- Lit eye of a toy cat, shaped as an upright bar. It should glow evenly, with the LEDs behind it not showing as points.
- Datum: centre of the window in a black visor. The window is a slot with round ends, 10.3 mm wide and 25.1 mm high.
- The visor is about 2.65 mm thick here and curves back about 3 mm across the window, toward the cheek.
- Behind it, a light box is screwed forward against stops of its own. Its outside is 20 × 28 mm with 6 mm corners, centred 0.7 mm toward the nose and 0.1 mm below the datum. Its rim follows the visor's back at a distance of 1.23 mm. The visor itself has 0.08 mm of play forward in the head.
- Everything is assembled from behind.
- Children poke the eye; it must move neither in nor out.
- Yearly need: 100,000.

The lens must scatter light and take a poking finger, so it is injection moulded in milky polycarbonate, which is tough.

A flange about 1.2 mm thick fills the gap between visor and light box, and has the box's outline. The box holds it from behind, so the eye needs no fastener of its own and light cannot leak round it. The flange is wider than the window on every side, which stops the eye from coming out forward.

The flange is 0.06 mm thinner than its gap and the visor can give another 0.08 mm, so with a plain flange the eye could move by up to 0.14 mm. Four pointed pips, 0.3 mm high and 0.9 mm wide, therefore stand on its back under the box's rim. As the box is screwed home, they take up that play, and the 0.16 mm left over is squashed against the rim and keeps eye and visor pressed forward.

The designer of the other eye is asked for the same four pips. Both light boxes are one piece, screwed on between the eyes, and pips behind one eye only would tilt it.

The bar fills the window with 0.12 to 0.2 mm clearance a side and stands 0.15 mm proud of the visor, or 0.18 mm once the pips press it home. Its face follows the visor's curve. The back is hollowed to a front wall of 1.4 mm. That keeps the thickness even, for an even glow and less sinking. The sides taper by 0.6 degrees for release from the mould.

CAD program (CadQuery, mm):

```python
"""Bar eye, drawn where it stands in the head: y is up, z forward, the nose at x = 0, and the centre of the window at x = -20.2, y = 48.1."""

import math
import cadquery as cq

PIN_DRAFT = 0.6
HEAD_SEAM, HEAD_LEVEL = -8, 11
HEAD_ROWS = [
    (-4.5, -11, -5, 3, 2, 2, HEAD_SEAM, 0),
    (-0.5, -27.5, 13, 22, 2, 2, HEAD_SEAM, 0.13),
    (6, -38.5, 25, 38, 2, 2, HEAD_SEAM, 0.15),
    (13.5, -45.5, 31, 48.5, 1.9, 2, HEAD_SEAM, 0.12),
    (21.5, -49, 34.5, 54.5, 1.75, 2, HEAD_SEAM, 0.1),
    (25, -46, 35.5, 53.5, 1.75, 2, HEAD_SEAM, 0.09),
    (29.5, -42.5, 36.5, 50, 1.8, 2.1, HEAD_SEAM, 0.08),
    (42, -42.5, 38, 48, 1.9, 2.2, HEAD_SEAM, 0.04),
    (57, -40.5, 35.5, 44.5, 1.95, 2.2, HEAD_SEAM, 0.02),
    (71.5, -32.5, 26.5, 36.5, 1.95, 2.1, HEAD_SEAM, 0.01),
    (83.5, -21.5, 11, 22.5, 2, 2, HEAD_SEAM, 0),
    (88, -15, -0.5, 10.5, 2, 2, HEAD_SEAM, 0),
    (89, -9.5, -6.5, 2, 2, 2, HEAD_SEAM, 0),
]
ROUND_TURNS = [*range(336, 696, 12)]  # where a section is sampled, in degrees from its back
VISOR_BACK = 3.6
EYE_FRONT = 0.8
EYE_BACK = 4.8
BAR_EYE = [(-20.2, 55.5), (-20.2, 40.7)]
BAR_EYE_W = 10
BAFFLE_Z = 13
LAMP_AT, LAMP_SIZE, LAMP_R = (19.5, 48), (20, 28), 6  # the light box behind each eye
PIPS, PIP_D, PIP_H = [(-28.7, 41), (-28.7, 55), (-10.3, 41), (-10.3, 55)], 0.9, 0.3  # under the middle of the light box's rim, which squashes them
HEAD_PLANE = cq.Plane(origin=(0, 0, HEAD_SEAM), xDir=(1, 0, 0), normal=(0, 1, 0))


def eased(rows, count):
    """Rows at even steps, on curves that pass through the given ones and never overshoot them."""
    steps = [math.hypot(b[0] - a[0], max(abs(v - u) for u, v in zip(a[1:4], b[1:4]))) for a, b in zip(rows, rows[1:])]
    rates = [[(v - u) / h for u, v in zip(a, b)] for a, b, h in zip(rows, rows[1:], steps)]
    slopes = [rates[0], *([2 * p * q / (p + q) if p * q > 0 else 0 for p, q in zip(a, b)] for a, b in zip(rates, rates[1:])), rates[-1]]
    runs, out = [0], []
    for step in steps:
        runs.append(runs[-1] + step)
    for i in range(count):
        s = i * runs[-1] / (count - 1)
        k = min(sum(run < s for run in runs[1:]), len(steps) - 1)
        t, h = (s - runs[k]) / steps[k], steps[k]
        out.append([(1 + 2 * t) * (1 - t) ** 2 * a + t * (1 - t) ** 2 * h * p + t * t * (3 - 2 * t) * b + t * t * (t - 1) * h * q for a, b, p, q in zip(rows[k], rows[k + 1], slopes[k], slopes[k + 1])])
    return out


def spot(row, turn):
    """The point of a section that lies so many degrees round from its back. Its tilt fades out within HEAD_LEVEL of its widest line."""
    height, front, back, half, full_front, full_back, widest, tilt = row
    c, s = math.cos(math.radians(turn)), math.sin(math.radians(turn))
    n = (full_front + full_back) / 2 + (full_back - full_front) / 2 * math.tanh(3 * c)
    r = (abs(c) ** n + abs(s) ** n) ** (-1 / n)
    middle = (front + back) / 2
    y = middle + (back - front) / 2 * r * c + (widest - middle) * (1 - (r * c) ** 2)
    return cq.Vector(half * r * s, y, height + tilt * (y - widest) * (1 - HEAD_LEVEL**2 / ((y - widest) ** 2 + HEAD_LEVEL**2)))


def ring_through(points, turns):
    """One section: a closed curve."""
    return cq.Wire.assembleEdges([cq.Edge.makeSpline(points, periodic=True, parameters=[*turns, turns[0] + 360])])


def lofted(rows, under, count):
    """The smooth solid that lies so far under the skin through the rows."""
    rows, sections = eased(rows, count), []
    for k, row in enumerate(rows):
        below, above = rows[max(k - 1, 0)], rows[min(k + 1, count - 1)]
        points = []
        for turn in ROUND_TURNS:
            up = spot(above, turn) - spot(below, turn)
            along = spot(row, turn + 6) - spot(row, turn - 6)
            points.append(spot(row, turn) - up.cross(along).normalized() * under)
        if k in (0, count - 1):
            cap = sum(p.z - row[7] * p.y for p in points) / len(points)
            points = [cq.Vector(p.x, p.y, cap + row[7] * p.y) for p in points]
        sections.append(ring_through([HEAD_PLANE.toWorldCoords(p) for p in points], ROUND_TURNS))
    return cq.Solid.makeLoft(sections)


def brow(under):
    """What lies so far under the skin of the upper head. The visor's face lies 0.95 under it."""
    return cq.Workplane(obj=lofted(HEAD_ROWS[5:], under, 18))


def eye_prism(path, width, draft):
    (x, top), (_, bottom) = path
    return (
        cq.Workplane("XY", origin=(x, (top + bottom) / 2, BAFFLE_Z + 6))
        .slot2D(top - bottom + width, width, 90)
        .extrude(20, taper=draft)
    )


path = BAR_EYE
width = BAR_EYE_W
eye_back = brow(EYE_BACK)

lens = (
    cq.Workplane("XY", origin=(-LAMP_AT[0], LAMP_AT[1], BAFFLE_Z))
    .placeSketch(cq.Sketch().rect(*LAMP_SIZE).vertices().fillet(LAMP_R))
    .extrude(25, taper=PIN_DRAFT)
    .intersect(brow(VISOR_BACK).translate((0, 0, -0.03)))
    .union(eye_prism(path, width + 0.15, PIN_DRAFT).intersect(brow(EYE_FRONT)))
    .cut(eye_back)
    .cut(eye_prism(path, width - 2.4, PIN_DRAFT).intersect(brow(EYE_FRONT + 1.4)))
)

skin = eye_back.faces("not %PLANE").val()
for x, y in PIPS:  # each stands square on the flange's back, and is rooted 0.1 deep in it
    inside = cq.Edge.makeLine(cq.Vector(x, y, 0), cq.Vector(x, y, 100)).intersect(eye_back.val())
    hit = max((v.Center() for v in inside.Vertices()), key=lambda p: p.z)
    normal = skin.normalAt(hit)
    out = (normal * -normal.z).normalized()
    pip = cq.Solid.makeCone(PIP_D / 2 * (1 + 0.1 / PIP_H), 0, PIP_H + 0.1, hit - out * 0.1, out)
    lens = lens.union(cq.Workplane(obj=pip))

result = lens
```
